A small ring is wanted for the track rollers of a slope mower, one at each end of every roller. It sits on a fixed 17 mm axle and fills the space between the roller's bearing and the frame wall.

From the bearing's outer face to the wall is 10 mm. The wall is folded plate and can be drawn in by up to 0.5 mm a side when the axle nuts are tightened. The bearing is a sealed 6203: its inner ring is 24.4 mm across at the face, and the seal beyond that must stay free to turn. The nuts clamp the whole stack with about 25 kN.

Mud and water reach it. Quantity: 4,800 a year.

The ring carries clamping force into the bearing's inner ring and nothing else. An outside diameter of 23 mm stays inside the 24.4 mm ring face, so it cannot rub the seal. The 17.3 mm bore slides over the axle.

It is 9.5 mm long. The missing 0.5 mm lets the roller go in between the walls by hand, and the nuts then close it.

The smallest bearing area is where the ring meets the bearing. The ring's 0.3 mm chamfer ends that face at 22.4 mm, and the rounded corner of the bearing's bore, 0.6 to 1 mm, starts it at 19 mm at worst: 111 mm². At 25 kN that is 226 MPa, about the 225 MPa yield of plain S235 in bar of this size. The face can only bed in a little there, as the full section behind it, 180 mm², carries 139 MPa, so no better steel is needed. It is turned and parted from bar, tumbled to take off burrs that would tilt the bearing, and zinc plated against rust.

The part in CadQuery (millimetres):

```python
"""Roller spacer."""

import cadquery as cq

PLATE = 4
PLAY = 0.5  # a side, where a folded or welded piece goes into another; the bolts draw it up
BEAM_HALF = 62
AXLE_HOLE = 17.3
HUB_HALF = 48
SPACER_D = 23
outside = SPACER_D
bore = AXLE_HOLE
length = BEAM_HALF - PLATE - PLAY - HUB_HALF
edge = 0.3

ring = (
    cq.Workplane("XY")
    .circle(outside / 2)
    .circle(bore / 2)
    .extrude(length)
    .edges("%CIRCLE")
    .chamfer(edge)
)

result = ring
```
